We need the body that tilts in the fork at the end of a robot's forearm and houses the last motor. Take the point where the tilt axis crosses the tool axis as datum.

The fork is 116 wide, centred, and closed 108 behind the axis. The body turns ±110° in it. On the near side a reducer's output face stands 50 from the middle: pilot Ø85, twelve M4 on Ø77 from 15°, a Ø4 dowel 38.5 forward. On the far side a 70 × 90 × 10 ball bearing starts 45 from the middle; its outer ring turns with the body.

In front, a motor plate with a Ø90 pilot bears 88 ahead, on eight M5 on Ø124, in pairs 7° either side of each diagonal. The motor is 60 square, with its corners cut to Ø79, and reaches from 84 ahead to 41 behind. Its plugs stand on its far side, up to 43 from the tool axis. Its two leads leave through the bearing's bore and must be held inside.

A gauge key 4 wide sets each axis to zero. It needs a notch in the body to go with the one on top of the far cheek, straight above the tilt axis, and another to go with the one in the tool flange's rim, on the far side.

Load: 30 kg, 150 ahead, and 178 N m at peak. Keep it light; 400 a year.

Light, hollow and needed 400 times a year: that points to sand-cast A356 with one core. Walls are 7 to 8 mm above and below, up to 13 at the back, and about 15 at the sides, which seat the reducer and the bearing. The body is 111 wide, which leaves 2.5 mm to each cheek, and its rounded back reaches 63 behind the axis, well inside the fork's 108.

Only three sides are milled: front, near and far. The near pocket takes the reducer's output on a floor of 11 mm, 10 in its forward half, spot-faced to 9 under the screws. Twelve M4, drawn up to 5 kN each, hold 12 × 5000 × 0.15 × 0.0385 = 346 N m by friction, about twice the peak. The dowel hole is cut from the same side as the pilot, in one set-up, so the two agree.

The far bore is 0.02 under the bearing's outside, because that ring turns under the load and must not creep. Cold, that holds; warm, it does not. On Ø90 the A356 outgrows the steel by (21.5 − 12) × 10⁻⁶ × 90 = 0.00086 mm a degree, so the grip is gone some 23 degrees above the temperature of fitting, and the motor inside can warm the body more than that. The bearing is therefore also bonded in, with high-strength retaining compound. At 60 degrees above fitting, the bore would stand 60 × 0.00086 − 0.02 = 0.032 mm clear of a free ring. To stretch the ring, 3 mm thick, along with the bore, the bond must pull with 210,000 × 0.032 / 90 × 3 / 45 = 5 MPa. Such compounds are rated at about 25 MPa in shear on steel, which leaves room for what they lose on warm aluminium. Only heat frees the ring again, so the motor comes out before the bearing is changed. Between the bearing and the motor the core leaves two lugs, one high and one low, each with an M4 thread for a lead clip. A hex key reaches them through the open bore. A square pocket at the back makes room for the motor's tail.

The model, in build123d:

```python
"""Wrist body."""

import math
from functools import cache
from typing import NamedTuple
from build123d import *

Y = Vector(0, 1, 0)
Z = Vector(0, 0, 1)
STOCK = 3
DRAFT = 1.5
PRESS = 0.02
LEAD_IN = 0.8
PITCH = {2: 0.4, 3: 0.5, 4: 0.7, 5: 0.8, 6: 1, 8: 1.25, 10: 1.5, 12: 1.75}
CLEAR = {2: 2.4, 3: 3.4, 4: 4.5, 5: 5.5, 6: 6.6, 8: 9, 10: 11, 12: 13.5}
DRILL_POINT = 140
NOTCH_W = 4  # at an axis's zero, one gauge key fits a notch in this body and one in the neighbour
BODY_R, BODY_W, BODY_FRONT, BODY_NOSE_R, BODY_BACK = 57, 110, -88, 68, 63
J5_OUT_Y = -50
BODY_BOLT_Y = -41
J5_BEARING_Y = 45
J6_PLATE_PILOT = 90
J6_SUNK = 4
LEAD_SCREW_Z, LEAD_LUG_Y = 25, (31, 39.5)  # two lugs in the wrist body reach over the J6 motor


def polar(r, degrees):
    return r * math.cos(math.radians(degrees)), r * math.sin(math.radians(degrees))


def ring(count, circle, start=0):
    return [polar(circle / 2, start + k * 360 / count) for k in range(count)]


def grid(w, h, u=0, v=0):
    return [(u + a * w / 2, v + b * h / 2) for a, b in ((1, 1), (-1, 1), (-1, -1), (1, -1))]


def facing(way, x=0, y=0, z=0):
    """A plane that looks along way. Its first axis is x, or y if it looks along x."""
    normal = [(way[1] == a) * (1 if way[0] == "+" else -1) for a in "XYZ"]
    return Plane((x, y, z), x_dir=(0, 1, 0) if way[1] == "X" else (1, 0, 0), z_dir=normal)


class Motor(NamedTuple):
    frame: int
    length: int
    cap: int
    flange: int
    pilot: int
    circle: int
    screw: int
    shaft: int
    shaft_length: int
    key: int
    end_screw: int
    pilot_t: int
    socket: int


class Clip(NamedTuple):
    """A P-clip: its bore and width, its screw, and how far that stands from the loop's middle."""
    bore: float
    wide: int
    screw: int
    reach: int


LEAD_CLIPS = [Clip(5.6, 9, 4, 14), Clip(4.6, 9, 4, 13)]
SMALL_MOTOR = Motor(60, 125, 0, 8, 50, 70, 5, 14, 30, 5, 5, 3, 64)
WAVE_OUT = 85
J5_BOLTS = ring(12, 77, 15)
WAVE_DOWEL, WAVE_DOWEL_AT = 4, polar(77 / 2, 180)
J5_BEARING = (70, 90, 10)
J6_PLATE_BOLTS = [polar(62, 45 + 90 * k + side * 7) for k in range(4) for side in (-1, 1)]


def outline(points, plane=Plane.XY):
    """A face through corners (u, v), or (u, v, radius) where they are rounded."""
    corners = []
    for k, p in enumerate(points):
        here, before, after = (Vector(q[0], q[1]) for q in (p, points[k - 1], points[(k + 1) % len(points)]))
        if len(p) < 3 or not p[2]:
            corners.append([here])
            continue
        a, b = (before - here).normalized(), (after - here).normalized()
        half = math.radians(a.get_angle(b)) / 2
        reach = p[2] / math.tan(half)
        corners.append([here + a * reach, here + (a + b).normalized() * (p[2] / math.sin(half) - p[2]), here + b * reach])
    edges = []
    for corner, following in zip(corners, corners[1:] + corners[:1]):
        if len(corner) == 3:
            edges.append(Edge.make_three_point_arc(*corner))
        if (following[0] - corner[-1]).length > 1e-6:
            edges.append(Edge.make_line(corner[-1], following[0]))
    face = Face(Wire(edges))
    return plane * (face if face.normal_at().Z > 0 else -face)


def disc(r, plane, u=0, v=0):
    return plane * Pos(u, v) * Face(Wire.make_circle(r))


def oblong(w, h, r, plane, u=0, v=0):
    return outline([(*p, r) for p in grid(w, h, u, v)], plane)


def lathe(points, plane=Plane.XY, mode=Mode.ADD):
    """Revolves corners (radius, height) about the plane's normal."""
    section = outline(points, Plane(plane.origin, x_dir=plane.x_dir, z_dir=-plane.y_dir))
    return revolve(section, Axis(plane.origin, plane.z_dir), mode=mode)


def drafted(face, amount, edge=0, draft=DRAFT):
    """The face drawn out along its normal (back, if amount is negative) with draft, its far edge rounded."""
    face = face if amount > 0 else -face
    with BuildPart() as lump:
        extrude(face, abs(amount), taper=draft)
        if edge:
            fillet(lump.faces().sort_by(Axis(face.center(), face.normal_at()))[-1].edges(), edge)
    return lump.part


class Holes(NamedTuple):
    """Drilled, tapped, reamed or bored holes. sink is a counterbore or spot face (diameter, depth), or widens a hole of the diameter bored; depths count from face.
    A tapped hole is drilled runout pitches deeper than the tap goes; one that is bored is not drilled."""
    name: str
    face: Plane
    spots: list
    d: float
    depth: float
    kind: str = "drill"
    sink: tuple = ()
    fine: float = 0
    bored: float = 0
    runout: float = 2.5

    @property
    def pitch(self):
        return self.fine or PITCH[self.d]

    @property
    def drill(self):
        """Diameter and full depth of the drilled hole."""
        if self.kind == "tap":
            return round(self.d - self.pitch + 0.001, 1), self.depth + round(self.runout * self.pitch, 1)
        return (self.d - 0.2, self.depth + 0.55) if self.kind == "ream" else (self.d, self.depth)

    def solids(self):
        d, depth = self.drill
        steps = [self.sink] * bool(self.sink) + [(self.d, self.depth)] * (d < self.d) + [(d, depth)]
        corners, top = [(0, 0)], 0
        for size, bottom in steps:
            corners += [(size / 2, -top), (size / 2, -bottom)]
            top = bottom
        with BuildPart() as hole:
            lathe([*corners, (0, -depth - d / 2 / math.tan(math.radians(DRILL_POINT / 2)))] if self.d else corners[:3] + [(0, -self.sink[1])])
        return [self.face * Pos(*spot) * hole.part for spot in self.spots]


class Seat(NamedTuple):
    """A round pocket or bore in a hole cast to the diameter cored. A fit has a lead-in; depth 0 only faces off the stock above."""
    name: str
    face: Plane
    d: float
    depth: float = 0
    cored: float = 0
    fit: bool = False
    above: float = 0

    def solids(self):
        r = self.d / 2
        mouth = [(r + LEAD_IN, 0), (r, -LEAD_IN)] if self.fit else [(r, self.above)]
        with BuildPart() as seat:
            lathe([(0, self.above), *mouth, (r, -self.depth), (0, -self.depth)], self.face)
        return [seat.part]


class Flat(NamedTuple):
    """A flat, w by h, from which the stock above is milled; walled if metal stands beside it, so that an end mill must keep within it."""
    name: str
    face: Plane
    w: float
    h: float
    above: float = STOCK + 1
    walled: bool = False

    def solids(self):
        return [Solid.extrude(oblong(self.w, self.h, 10 * self.walled, self.face), self.face.z_dir * self.above)]


class Slot(NamedTuple):
    """What an end mill of diameter d takes on its way from start to end along the face's first axis."""
    name: str
    face: Plane
    d: float
    start: float
    end: float
    depth: float

    def solids(self):
        return [Solid.extrude(oblong(abs(self.end - self.start) + self.d, self.d, self.d / 2, self.face, (self.start + self.end) / 2), self.face.z_dir * -self.depth)]


def machine(cuts):
    """Takes the milled features out of the piece that is being built, then the holes."""
    for holes in (False, True):
        if tools := [solid for cut in cuts if isinstance(cut, Holes) == holes for solid in cut.solids()]:
            add(tools, mode=Mode.SUBTRACT, clean=False)


def tapped(name, face, spots, d, depth, **more):
    return Holes(name, face, spots, d, depth, "tap", **more)


def reamed(name, face, spots, d, depth):
    return Holes(name, face, spots, d, depth, "ream")


def zero_notch(face, way, start, end, depth=3):
    """It runs out of the face's rim along way."""
    return Slot("zero notch", Plane(face.origin + face.z_dir * 2, way, face.z_dir), NOTCH_W, start, end, depth + 2)


ALONG = facing("+X")


@cache
def body_outer():
    front = BODY_FRONT - STOCK - 1
    with BuildPart() as body:
        add([drafted(oblong(170, BODY_W + 1, 0, Plane.XY, front + 85), way * (BODY_R + 5), draft=1) for way in (1, -1)])
        extrude(outline([(front - 5, -BODY_R), (BODY_BACK, -BODY_R, BODY_R), (BODY_BACK, BODY_R, BODY_R), (front - 5, BODY_R)], Plane.XZ), 80, both=True, mode=Mode.INTERSECT)
        fillet([e for e in body.edges() if e.bounding_box().size.X > 20], 8)
        lathe([(0, front - 5), (BODY_NOSE_R - 3, front - 5), (BODY_NOSE_R + 18, front + 50), (BODY_NOSE_R + 18, 70), (0, 70)], ALONG, Mode.INTERSECT)
        fillet([e for face in body.faces().filter_by(GeomType.CONE) for e in face.edges() if e.bounding_box().size.X > 2], 10)
    return body.part


@cache
def body_rooms():
    with BuildPart() as room:
        r, hole = BODY_R - 7, J5_BEARING[1] / 2 - 5
        lathe([(0, BODY_BOLT_Y + 2), (r, BODY_BOLT_Y + 2, 5), (r, 40, 5), (hole, 40), (hole, 80), (0, 80)], facing("+Y"))
        extrude(oblong(80, 2 * r - 2, 18, facing("-X")), -BODY_FRONT - 16)
        extrude(disc(J6_PLATE_PILOT / 2 - STOCK, facing("-X", BODY_FRONT + 20)), 50)
        extrude(oblong(SMALL_MOTOR.frame + 6, SMALL_MOTOR.frame + 6, 12, ALONG), BODY_FRONT + J6_SUNK + SMALL_MOTOR.length + 3)  # for the motor's tail
        low, top = LEAD_LUG_Y
        for side in (-1, 1):
            extrude(oblong(LEAD_CLIPS[0].wide, 40, 3, facing("+Y", 0, low, side * (LEAD_SCREW_Z + 15))), top + STOCK - low, mode=Mode.SUBTRACT)
    return room.part


BODY_FACE = BODY_W / 2 - 1
J6_SEAT, BODY_NEAR, BODY_FAR = facing("-X", BODY_FRONT), facing("-Y", y=-BODY_FACE), facing("+Y", y=BODY_FACE)
BODY_CUTS = [
    Flat("J6 face", J6_SEAT, BODY_W + 6, 2 * BODY_R + 4, STOCK + 2),
    Seat("J6 plate pilot", J6_SEAT, J6_PLATE_PILOT, J6_SUNK + 1, J6_PLATE_PILOT - 2 * STOCK, True),
    tapped("J6 plate", J6_SEAT, J6_PLATE_BOLTS, 5, 13.5),
    zero_notch(J6_SEAT, Y, BODY_FACE, BODY_FACE + 5),
    Seat("J5 output face", BODY_NEAR, WAVE_OUT + 8, above=2),
    Seat("J5 output pilot", BODY_NEAR, WAVE_OUT, BODY_FACE + J5_OUT_Y, 0, True),
    Holes("J5 output screws", facing("-Y", y=J5_OUT_Y), J5_BOLTS, CLEAR[4], 12),
    reamed("J5 output dowel", facing("-Y", y=J5_OUT_Y), [WAVE_DOWEL_AT], WAVE_DOWEL, 7),
    zero_notch(BODY_FAR, Z, BODY_R - 5, BODY_R + 3, 5),
    Seat("bearing face", BODY_FAR, J5_BEARING[1] + 6, cored=J5_BEARING[1] - 10, above=2),
    Seat("bearing", BODY_FAR, J5_BEARING[1] - PRESS, BODY_FACE - J5_BEARING_Y, J5_BEARING[1] - 10, True),  # the ring is also bonded in, as the warm body outgrows it
    Seat("shoulder and lugs", facing("+Y", y=J5_BEARING_Y), J5_BEARING[1] - 4, J5_BEARING_Y - LEAD_LUG_Y[1], 2 * LEAD_SCREW_Z - 14),
    tapped("lead clips", facing("+Y", y=LEAD_LUG_Y[1]), [(0, -LEAD_SCREW_Z), (0, LEAD_SCREW_Z)], 4, 10.5),
    Holes("screw seats", facing("+Y", y=BODY_BOLT_Y + 4), J5_BOLTS, 0, 4, sink=(8.5, 4)),
]


@cache
def make_wrist_body():
    with BuildPart() as body:
        add(body_outer())
        add(body_rooms(), mode=Mode.SUBTRACT)
        machine(BODY_CUTS)
    return body.part


result = make_wrist_body()
```
